Inside an electronics cabinet, this partition separates a rear room with fan and power supply from the card room in front, and helps carry a roof loaded with 250 N. Measured from the left wall's inner face and from the channel it stands on, the roof is 776 mm up and a removable side panel's inner face 289 mm to the right. The panel's lower flange reaches 15 mm inward and, when lifted out, rises to 22 mm. A lock rail under the roof starts 249 mm to the right and hangs down to 709 mm. About 100 m³/h of air must pass low down into a duct, which is open up to 175 mm to the right. A 9 mm cable also passes, to the right of the duct. Production is 150 a year.

The partition must reach from channel to roof to carry load, yet keep clear of a panel that comes out sideways. I make it from 2 mm DC01 steel, laser cut, bent once, welded in and coated with the body.

The load-bearing part is 245 mm wide and full height. Only between 30 and 700 mm up does it extend to 286 mm. The lower step lets the panel's flange rise to 22 mm, and the upper one passes 9 mm under the lock rail. The extension ends in a 20 mm flange that stiffens its free edge. The 3 mm gap to the panel and the two steps leave about 65 cm² for leakage.

The air window is 150 x 170 mm, about 254 cm², so 0.028 m³/s passes at 1.1 m/s. It starts 20 mm above the channel and ends 170 mm to the right, within the duct. A 25 mm hole beside the duct takes a grommet for the cable.

The part in OpenSCAD (millimetres):

```openscad
// Bulkhead. It carries the top, and sends the fan's air down over the supply to its window.
// The origin is on the floor under the cabinet's front left corner, with y to the rear and z up:
// the left wall's inner face is at x = 90, and the top of the channel at z = 35.

$fn = 96;

T = 2;  // thickness
R = 2;  // inner bend radius
MID = T / 2;
WIDTH = 381;
HEIGHT = 813;
FLOOR_GAP = 15;
STEP_X = 88;
STEP_Y = 435;
RIM = 20;
CHANNEL_H = RIM - T;
DECK_Z = FLOOR_GAP + T + CHANNEL_H;
BULKHEAD_Y = STEP_Y + R;
BULKHEAD_GAP = 3;
BULKHEAD_NOTCH_X = 335;
BULKHEAD_FLANGE_Z = [65, 735];
AIR_WINDOW = [150, 170];
AIR_WINDOW_AT = [185, 140];
AIR_WINDOW_R = 10;
GROMMET_HOLE = 25;
GROMMET = [305, 245];  // x, z

left = STEP_X + T;
notch = BULKHEAD_NOTCH_X;
right = WIDTH - T - BULKHEAD_GAP - MID;  // middle line of the flange
low = BULKHEAD_FLANGE_Z[0];
high = BULKHEAD_FLANGE_Z[1];

function arc(centre, r, from, to, steps = 24) =
    [for (i = [0 : steps])
        let (a = from + (to - from) * i / steps)
        centre + r * [cos(a), sin(a)]];

// The web, drawn in x and z, with its air window and grommet hole.
module web() {
    difference() {
        translate([left, DECK_Z])
            square([notch - left, HEIGHT - T - DECK_Z]);
        translate(AIR_WINDOW_AT)
            offset(r = AIR_WINDOW_R)
                square(AIR_WINDOW - 2 * [AIR_WINDOW_R, AIR_WINDOW_R], center = true);
        translate(GROMMET)
            circle(d = GROMMET_HOLE);
    }
}

// The section of the bent sheet, which laps into the web by T.
module section() {
    bend = [right - MID - R, BULKHEAD_Y - R];
    polygon(concat(
        [[notch - T, BULKHEAD_Y + T]],
        arc(bend, R + T, 90, 0),
        [[right + MID, BULKHEAD_Y + T - RIM], [right - MID, BULKHEAD_Y + T - RIM]],
        arc(bend, R, 0, 90),
        [[notch - T, BULKHEAD_Y]]
    ));
}

union() {
    translate([0, BULKHEAD_Y + T, 0])
        rotate([90, 0, 0])
            linear_extrude(height = T)
                web();
    translate([0, 0, low])
        linear_extrude(height = high - low)
            section();
}
```
